- Cylinder of a two-stage air actuator, 6.2 bar, 5,000 a year.
- Datum: a 16.5 mm shoulder on which it rests; M14 × 1 male thread above it, ending at 5.5 mm.
- Lower piston: 21.72 by 3.6 mm, underside at 10.0 to 10.54 mm; seal groove floor 19.2 mm. Rod 4.42 mm, with its seal at 7.5 to 8.0 mm, groove floor 2.9 mm.
- Divider: 22.92 by 3.6 mm, pressed down at 15.7 mm.
- Upper piston: 22.92 by 3.6 mm, underside at 19.6 to 20.14 mm. Upper groove floors 20.4 mm.
- Seals need 1.3 mm of radial room, the rod's 0.8 mm.
- Cap: seat at 40.7 mm, M24 × 0.5 plug 5.2 mm long with a 23.45 mm nose; pulls up with 470 N.
- Rooms above the pistons, and the space below the rod seal, must breathe.
- Free circle: 30 mm. A spanner must hold it.

The seals set the bores: 19.2 + 2.6 = 21.8 mm below, 20.4 + 2.6 = 23 mm above, and 4.5 mm for the rod. The step between the two cylinders, at 15.7 mm, carries the divider. All three bores are turned in one chucking so that the pistons run in line. 6061-T6 is light and strong enough.

Rings must not be cut on the way in. Above each working bore the wall widens, to 22.4 and 23.5 mm, with a cone between. The 1 mm vents, at 14.8 and 28.8 mm, open into these wider parts, so the rings pass them unsqueezed.

A 1.5 mm hole in the neck, at 6 mm, vents the space under the rod seal.

The outside is 26 mm. The thinnest wall is 0.9 mm, at the relief under the cap's thread: 470 / (π × 25.1 × 0.9) = 6.6 MPa. Two flats, 19 mm apart, on the 20.5 mm neck take the spanner.

The model, in CadQuery:

```python
"""Housing."""

from math import radians, tan
import cadquery as cq

EDGE = 0.2
SEAL_LEAD = 0.7
DRILL_POINT = 140
RELIEF_IN = 0.2  # an inside relief is this much wider than its thread
NECK_THREAD = 14
CAP_THREAD = 24
CAP_RELIEF = 1.2
HOUSING_D = 26
HOUSING_H = 40.7
HOUSING_R = 1
NECK_D, NECK_H, NECK_FLATS, NECK_FLAT_H = 20.5, 8.2, 19, 7
VENT_D, VENT_ZS, NECK_VENT_D, NECK_VENT_Z = 1, (14.8, 28.8), 1.5, 6
NECK_THREAD_L, NECK_DEPTH, NECK_VENT_DEPTH, FLOOR_Z, STEP_Z = 5, 6.4, 4, 9.7, 15.7
LOWER_BORE, LOWER_TOP, LOWER_MOUTH = 21.8, 13.5, 22.4  # the ring passes the vent in the mouth unsqueezed
UPPER_BORE, UPPER_TOP, CAP_CORE, CAP_THREAD_L = 23, 26, 23.5, 5.2
ROD_BORE, ROD_MOUTH = 4.5, 5.3


def revolved(*corners):
    """A round feature about z, from the corners (diameter, height) of its half section."""
    return (
        cq.Workplane("XZ")
        .polyline([(d / 2, z) for d, z in corners])
        .close()
        .revolve(360, (0, 0, 0), (0, 1, 0))
    )


def point_length(d):
    return d / 2 / tan(radians(DRILL_POINT / 2))


def drilling(d, depth, origin):
    """A blind hole with its drill point, from the origin along +x."""
    return (
        cq.Workplane("XZ", origin=origin)
        .polyline([(0, 0), (0, d / 2), (depth, d / 2), (depth + point_length(d), 0)])
        .close()
        .revolve(360, (0, 0, 0), (1, 0, 0))
    )


thread_z = HOUSING_H - CAP_THREAD_L
housing = (
    cq.Workplane("XY", origin=(0, 0, NECK_H))
    .circle(HOUSING_D / 2)
    .extrude(HOUSING_H - NECK_H)
    .faces("<Z")
    .edges()
    .fillet(HOUSING_R)
    .union(cq.Workplane("XY").circle(NECK_D / 2).extrude(NECK_H))
)

# Neck thread and its relief, rod bore, the two cylinder bores and the cap's thread with its relief
bores = revolved(
    (0, 0), (NECK_THREAD, 0), (NECK_THREAD, NECK_THREAD_L), (NECK_THREAD + RELIEF_IN, NECK_THREAD_L),
    (NECK_THREAD + RELIEF_IN, NECK_DEPTH), (ROD_BORE, NECK_DEPTH), (ROD_BORE, FLOOR_Z - SEAL_LEAD),
    (ROD_MOUTH, FLOOR_Z), (LOWER_BORE, FLOOR_Z), (LOWER_BORE, LOWER_TOP), (LOWER_MOUTH, LOWER_TOP + SEAL_LEAD),
    (LOWER_MOUTH, STEP_Z), (UPPER_BORE, STEP_Z), (UPPER_BORE, UPPER_TOP), (CAP_CORE, UPPER_TOP + SEAL_LEAD),
    (CAP_CORE, thread_z - CAP_RELIEF), (CAP_THREAD + RELIEF_IN, thread_z - CAP_RELIEF),
    (CAP_THREAD + RELIEF_IN, thread_z), (CAP_THREAD, thread_z), (CAP_THREAD, HOUSING_H), (0, HOUSING_H))
housing = housing.cut(bores).faces("<Z").edges().chamfer(EDGE)

# spanner flats
flat_y = (HOUSING_D + NECK_FLATS) / 4
housing = housing.cut(
    cq.Workplane("XY")
    .pushPoints([(0, -flat_y), (0, flat_y)])
    .rect(HOUSING_D, (HOUSING_D - NECK_FLATS) / 2)
    .extrude(NECK_FLAT_H)
)

# above each piston
housing = housing.cut(
    cq.Workplane("YZ")
    .pushPoints([(0, z) for z in VENT_ZS])
    .circle(VENT_D / 2)
    .extrude(-HOUSING_D / 2)
)

# vent of the space below the rod seal
housing = housing.cut(drilling(NECK_VENT_D, NECK_VENT_DEPTH, (-NECK_D / 2, 0, NECK_VENT_Z)))

result = housing
```
